Through the hollow swivel of a robot runs a fixed steel tube, 70 mm in bore and 80 mm outside, and in it a cable harness in a 64 mm fabric sleeve that twists by half a turn each way and bends aside beyond both mouths. Something must keep the sleeve from wearing on the steel at each mouth, whose inner edge has a 2 mm chamfer. One of the two is already in place when the tube is lowered through an 80 mm bore. It is dry there, the sleeve's side pull is the only load, and 800 are needed a year.

Fabric that rubs for years wants a smooth, slippery edge, so I choose acetal. At 800 a year a mould isn't worth having, and the bush is turned from acetal tube in two chuckings: shank and bore, then collar and flare.

The shank is 70.4 mm across and 20 mm long, and holds in the 70 mm bore by its press alone, without glue or screws. A 1 mm chamfer leads it in.

That press is heavy because it must outlast cold and creep. For each degree of cooling acetal shrinks by about 0.0001 of its size more than steel, which is 0.007 mm here. A hall that cools from 20 to 5 °C thus takes 0.1 mm. A press of 0.08 mm would be gone by then, and the lower bush could drop out of its mouth. With 0.4 mm, if half creeps away over the years, 0.2 is left, and 0.1 in the cold.

The press closes the bore by about as much as it squeezes the shank, so I have the bore turned to 65.4 mm, which leaves a wall of 2.5 mm. In the tube it comes to 65 mm, half a millimetre clear of the sleeve all round. From there the mouth flares to 68 mm and ends in a chamfer, so the sleeve bends over a slope and not over a corner.

The collar, 5 mm thick, covers the tube's end face, so the fabric can't touch steel there either. At 79 mm across it stays inside the tube's own outline and follows it down through the 80 mm bore.

The model, in CadQuery:

```python
"""Tube bush."""

import math
import cadquery as cq

TUBE_BUSH = [(34, -5, 1), (39.5, -5, 0.5), (39.5, 0), (35.2, 0), (35.2, 20, 1), (32.7, 20, 1), (32.7, 1)]  # pressed into each mouth, it keeps the sleeve off the steel; the press of 0.4 outlasts cold and creep, and closes the bore to 65


def chamfered(corners):
    """The corners of a turned profile, with their chamfers drawn out."""
    out = []
    for before, (r, z, *size), after in zip(corners[-1:] + corners, corners, corners[1:] + corners):
        out += [(r + size[0] * (p[0] - r) / math.dist(p[:2], (r, z)), z + size[0] * (p[1] - z) / math.dist(p[:2], (r, z))) for p in (before, after)] if size else [(r, z)]
    return out


result = (
    cq.Workplane("XZ")
    .polyline(chamfered(TUBE_BUSH))
    .close()
    .revolve(360, (0, 0, 0), (0, 1, 0))
)
```
